Please design the middle length of a turbomolecular pump's vacuum wall, 600 a year. Heights count from the base's joint face, angles anticlockwise from the outlet, seen from above.

- Base: 109.96 mm spigot, 4 mm high, with a 110 x 2 mm O-ring round it. Four M5 screws project 11.5 mm at 66 mm radius, at 53, 135, 233 and 315°.
- Upper housing: joint face at 99.5 mm. Its 117.96 mm skirt hangs 8 mm down and carries a 2 mm O-ring. Six M5 screws project 8 mm at 65 mm radius, every 60° from 25°.
- Each joint: two 6 x 16 mm dowels at 65 mm radius, 70 and 245°.
- Inside: a stator stack, 109.9 mm across.

Outside is air at 1 bar. 37 W flows down from the hot upper housing to the water-cooled base. A rotor break-up puts an estimated 1,000 Nm on each joint, and no fragment may escape. The rest of the pump weighs 7.7 kg; the limit is 10.

Weight and heat both point to aluminium. In 6061-T6 the housing weighs about 1.3 kg; in steel it would weigh 3.7 and take the pump past 10 kg. Even if the wall were 7 mm all the way up, 37 W would cost only 37 x 0.0995 / (167 x 0.00257) = 8.6 K.

It is turned, then drilled and tapped, and painted outside. The 110 mm bore locates on the base and guides the stack. Its foot is widened to 115.4 mm for the lower O-ring. The 118 mm upper seat has a tapered lead-in, so the skirt's O-ring is not cut on entry.

Six outside grooves, 5 mm wide and 8 mm deep, save 0.27 kg and add surface to the air. They leave 7 mm of wall to stop fragments, still to be tested. The base screws' threads run out into the lowest groove, outside the vacuum.

In a break-up each dowel carries 1,000 / (2 x 0.065) = 7.7 kN. Over 6 x 8 mm that averages 160 MPa, below the alloy's yield; the mouth of the hole sees more, so this is to be tested.

The model, in CadQuery:

```python
"""Middle housing."""

from math import cos, radians, sin, tan
import cadquery as cq

M5 = (5, 0.8)
DOWEL_D = 6
DOWEL_L = 16
EDGE = 0.5
GLAND = {1.5: (2, 1.15), 2: (2.7, 1.55)}  # O-ring cord: width and depth of its groove
BODY_R, MIDDLE_H = 70, 99.5
FIN_ROOT, FIN_GAP, FIN_PITCH = 62, 5, 10
FINS = [first + i * FIN_PITCH for first in (15, 59) for i in range(3)]
BORE_R = 55
COLLAR_TAP = 9.5
SKIRT_R = 59
SKIRT_H = 8
SOCKET_A = -65


def around(r, angles):
    return [(r * sin(radians(a)), -r * cos(radians(a))) for a in angles]


DOWELS = around(65, (70, 245))
COLLAR_SCREWS = around(65, [SOCKET_A + 30 + 60 * i for i in range(6)])
BASE_SCREWS = around(66, (-45, 53, 135, 233))  # they pass between the ports in the base's side


def turned(*points):
    """Revolves a section of (r, z) points about z."""
    return cq.Workplane("XZ").polyline(points).close().revolve(360, (0, 0, 0), (0, 1, 0))


def drilled(d, depth, core_d, core_depth):
    """A blind hole down from the origin, its core with the point of a 118 degree drill."""
    return turned(
        (0, 0),
        (d / 2, 0),
        (d / 2, -depth),
        (core_d / 2, -depth),
        (core_d / 2, -core_depth),
        (0, -core_depth - core_d / 2 / tan(radians(59))),
    )


def core_hole(thread, depth):
    """Tap drill, and how deep it goes for a thread of that depth."""
    return round(thread[0] - thread[1], 1), depth + 3 * thread[1]


wide, deep = GLAND[2]
grooves = [p for z in FINS for p in ((BODY_R, z), (FIN_ROOT, z), (FIN_ROOT, z + FIN_GAP), (BODY_R, z + FIN_GAP))]
housing = turned(
    (BORE_R + wide, 0), (BODY_R, 0), *grooves, (BODY_R, MIDDLE_H), (SKIRT_R + 0.6, MIDDLE_H),
    (SKIRT_R, MIDDLE_H - 1.5), (SKIRT_R, MIDDLE_H - SKIRT_H - 0.5), (BORE_R, MIDDLE_H - SKIRT_H - 0.5),
    (BORE_R, deep), (BORE_R + wide, deep),
)

# Outer rims of the fins, then the two ends of the bore
housing = housing.edges(cq.selectors.RadiusNthSelector(-1)).chamfer(0.3)
housing = housing.edges(cq.selectors.RadiusNthSelector(0)).edges(">Z").chamfer(EDGE)
housing = housing.edges(cq.selectors.RadiusNthSelector(0)).edges("<Z").chamfer(0.3)

collar_hole = drilled(M5[0], COLLAR_TAP, *core_hole(M5, COLLAR_TAP))
for x, y in COLLAR_SCREWS:
    housing = housing.cut(collar_hole.translate((x, y, MIDDLE_H)))

housing = housing.cut(cq.Workplane("XY").pushPoints(BASE_SCREWS).circle(M5[0] / 2).extrude(FINS[0]))

dowel_hole = drilled(DOWEL_D, DOWEL_L / 2, DOWEL_D - 0.2, DOWEL_L / 2 + 1)
for x, y in DOWELS:
    housing = housing.cut(dowel_hole.rotate((0, 0, 0), (0, 1, 0), 180).translate((x, y, 0)))
    housing = housing.cut(dowel_hole.translate((x, y, MIDDLE_H)))

result = housing
```
